Two cameras sit on the ends of one cross shaft that tilts ±60° in a column. On each side of the column the shaft needs a bearing housing: that is your part, 120 a year.

Measure outwards from the column's centre line, along the shaft.
- Column: stainless tube, 160 outside and 148 inside, with a 64.4 mm hole on each side. The part is fixed in it for good.
- Shaft: 25 mm. On it a 25 x 47 x 12 ball bearing, with its outer face at 90.
- Outside the bearing, a 32 x 47 x 7 lip seal, its outer face at 98.
- The camera's hub turns with the shaft. From 100 outwards it is 40 across. A nose 32 across reaches in from there, over the shaft, to the bearing at 90, and the seal's lip runs on it.

The shaft's gear and cables are inside the column, below 66. Each side carries no more than 175 N. Rain and hose spray hit the seal directly. Both bearings must line up.

Line-up decides how this is made. Two housings welded into a thin tube never stay true, so each is turned in stainless 304 with its seat only rough-bored. After welding, both seats are bored on one axis in one setting, each from its own outer end, as the shoulders stand between them.

The body is 64 mm across and runs from 66 to 98. The tube's curved inner wall is 66.6 mm out at the edge of the hole, so the inner end just reaches past it all round. That leaves the wall fully backed for the weld. Outside, it ends 2 mm short of the turning hub's 40 mm part.

One bore of 46.99 mm, 20 deep, takes bearing and seal, with 1 mm between them. It presses lightly on the bearing. Behind it the bore drops to 40, which leaves a shoulder of 3.5 mm for the outer ring and room for the shaft. The wall round the seat is 8.5 mm, far more than 175 N needs, but it keeps the seat round during welding.

The part in CadQuery (millimetres):

```python
"""Trunnion."""

import cadquery as cq

TILT_BEARING = (25, 47, 12)
TRUNNION_Y = (66, 98)
TRUNNION_D = 64
TILT_SEAL = (32, 47, 7)
TILT_BEARING_Y = TRUNNION_Y[1] - TILT_SEAL[2] - 1
SEAT_GRIP = 0.01
BORE_D = 40
EDGE = 0.5

(low, high), floor = TRUNNION_Y, TILT_BEARING_Y - TILT_BEARING[2]

trunnion = (
    cq.Workplane("XY", origin=(0, 0, low))
    .circle(TRUNNION_D / 2)
    .extrude(high - low)
    .faces(">Z")
    .workplane()
    .cboreHole(BORE_D, TILT_BEARING[1] - SEAT_GRIP, high - floor)
)

# every corner but the foot of the bearing seat
trunnion = (
    trunnion.edges("%CIRCLE")
    .filter(lambda e: abs(e.Center().z - floor) > 1 or e.radius() < BORE_D / 2 + 1)
    .chamfer(EDGE)
)

result = trunnion
```
